The vehicle's steel bumper wraps round the nose and must end flush with the side plates. We need a small fixing point between the two, four per vehicle, 120 a year.

Datum is the side plate's vertical front edge, at its outer face. The side plate is 7.9 mm thick. The bumper's sheet is 3 mm thick, butts against that edge and has its outer face level with the plate's. A 6.6 mm hole in it lies 10 mm ahead of the edge. From 20 mm ahead of the edge the bumper curves inward. At the two upper points a cross plate, welded between the side plates, stands 6 mm behind the edge; its top is 8 mm above the screw.

The bumper comes off for service from outside, where nobody can hold a nut behind it. Allow a 500 N tug in any direction at each point. The chassis is coated before the bumper goes on.

With no access from behind, the thread has to be in the tab itself. I cut it from 12.7 mm S235 plate, which has room for two diameters of M6 thread, and weld it to the side plate's front edge.

The tab stands 3 mm in from the side plate's outer face, so the bumper lies on it and ends flush. At that offset it still overlaps the plate's edge by 4.9 mm. The rest stands inboard of the plate and leaves a corner for the weld. At the upper tabs the cross plate covers 46 mm of that corner and leaves a gap of 6 mm, too narrow for a torch. Those two must be welded on before the cross plate goes in, with a fillet of 4 mm leg that stays clear of it.

The welded edge is 76 mm long and the free edge 40 mm, so most of the length goes where the weld is. The tab reaches 19 mm forward, 1 mm short of the bumper's curve. The 500 N tug acts only 10 mm from the weld, a moment of 5 N m. Laser cutting gives the outline; the thread is drilled and tapped, and masked when the chassis is coated.

The part in CadQuery (millimetres):

```python
"""Bumper tab.

The origin is on the screw's axis, at mid-thickness: x runs back to the side plate's front edge at x = 10, y up, z across the vehicle.
FRONT and BUMPER_SCREW_Y place that edge and the screw along the vehicle, counted toward its tail.
"""

import cadquery as cq

T13 = 12.7
FRONT = 80
BUMPER_SCREW_Y = 70

tab = (
    cq.Workplane("XY")
    .polyline([(FRONT - BUMPER_SCREW_Y, -38), (FRONT - BUMPER_SCREW_Y, 38), (-9, 20), (-9, -20)])
    .close()
    .extrude(T13 / 2, both=True)
    .edges("|Z")
    .edges("<X")
    .fillet(4)
    .faces(">Z")
    .workplane(origin=(0, 0, 0))
    .hole(6)
)

result = tab
```
